This housing carries the upright steering shaft of a small electric vehicle below its gear motor. Heights are measured down from the underside of a 5 mm shelf, which has a 35.4 mm hole and four 6.6 mm holes on a 76 mm circle; the motor on top has the same four holes, and its 34.9 mm spigot reaches 2 mm below the datum. A 28 mm coupling turns between 2.5 and 50 mm down. Two 6202 bearings (15 × 35 × 11 mm), with a 22 mm spacer between their inner rings, end 98 mm down, and the shaft slides into them. The linkage pulls sideways with up to 780 N at 120 mm down. One is fitted per vehicle, 20 a year.

Both bearings and the motor must share one axis, so the head is a single turning in 6061-T6. Its top bore is 35 mm, and the motor's spigot enters it by 2 mm. That centres the head on the motor through the loose hole in the shelf. The same bore leaves 3.5 mm round the coupling.

The bearings press into seats 0.015 mm under 35. Between them a 30 mm bore leaves a shoulder for each outer ring. It is 0.2 mm short, so the spacer sets the distance and the bearings are not squeezed.

The 90 × 10 mm flange has four M6 threads, so the motor's screws clamp motor, shelf and head together. Below it the body is 48 mm across. At the flange, 780 N × 110 mm = 86 N m gives about 11 MPa.

The part in build123d (millimetres):

```python
"""Steering head. Z points up from the floor; the shelf's underside is at z = 276."""

import math
from build123d import *

BEARING = {"6001": (12, 28, 8), "6002": (15, 32, 9), "6003": (17, 35, 10), "6202": (15, 35, 11), "6204": (20, 47, 14)}
SEAT = -0.015
MOTOR_SHELF_Z = 276
HEAD_Z = 178
HEAD_D = 48
HEAD_FLANGE = 90
HEAD_FLANGE_T = 10
HEAD_PCD = 76
SEAT_PLAY = 0.2


def stepped(start, *steps, lead=0.5, bore=False):
    """A turned outline as (diameter, z), from (diameter, end) steps, with a lead-in at each outer corner."""
    corners, z = [], start
    for d, end in steps:
        corners += [(d, z), (d, end)]
        z = end
    way, points = -1 if bore else 1, []
    for i, (d, z) in enumerate(corners):
        beside = i + 1 if i % 2 else i - 1
        drop = (d - corners[beside][0]) * way if 0 <= beside < len(corners) else math.inf
        size = min(lead, drop / 4)
        corner = [(d - 2 * size * way, z), (d, z + size)] if i % 2 == 0 else [(d, z - size), (d - 2 * size * way, z)]
        if 0 < drop < 2:  # a small step is a ramp
            corner = [(d, z + 1 if i % 2 == 0 else z - 1)]
        points += corner if drop > 0 and lead else [(d, z)]
    return points


def half_section(outside, inside=None):
    """Half of a turned piece's section, to be revolved about z."""
    inside = inside or [(0, outside[0][1]), (0, outside[-1][1])]
    with BuildSketch(Plane.XZ) as section:
        Polygon(*[(d / 2, z) for d, z in outside + inside[::-1]], align=None)
    return section.sketch


def on_circle(diameter, count, start=45):
    return [(diameter / 2 * math.cos(math.radians(start + 360 * i / count)), diameter / 2 * math.sin(math.radians(start + 360 * i / count))) for i in range(count)]


FRONT_HUB_ENDS = (-26, 18)  # ends of the vehicle's front wheel hubs, which have the same two bearings and spacer
HEAD_SPAN = FRONT_HUB_ENDS[1] - FRONT_HUB_ENDS[0]  # over both bearings and the spacer
UPPER_BEARING_Z = HEAD_Z + HEAD_SPAN - BEARING["6202"][2]
STEERING_HEAD = (stepped(HEAD_Z, (HEAD_D, MOTOR_SHELF_Z - HEAD_FLANGE_T), (HEAD_FLANGE, MOTOR_SHELF_Z)),
                 stepped(HEAD_Z, (35 + SEAT, HEAD_Z + BEARING["6202"][2]), (30, UPPER_BEARING_Z - SEAT_PLAY), (35 + SEAT, MOTOR_SHELF_Z), bore=True))

with BuildPart() as head:
    revolve(half_section(*STEERING_HEAD), Axis.Z)
    with Locations(*[(x, y, MOTOR_SHELF_Z) for x, y in on_circle(HEAD_PCD, 4)]):
        Hole(6 / 2)  # M6

result = head.part
```
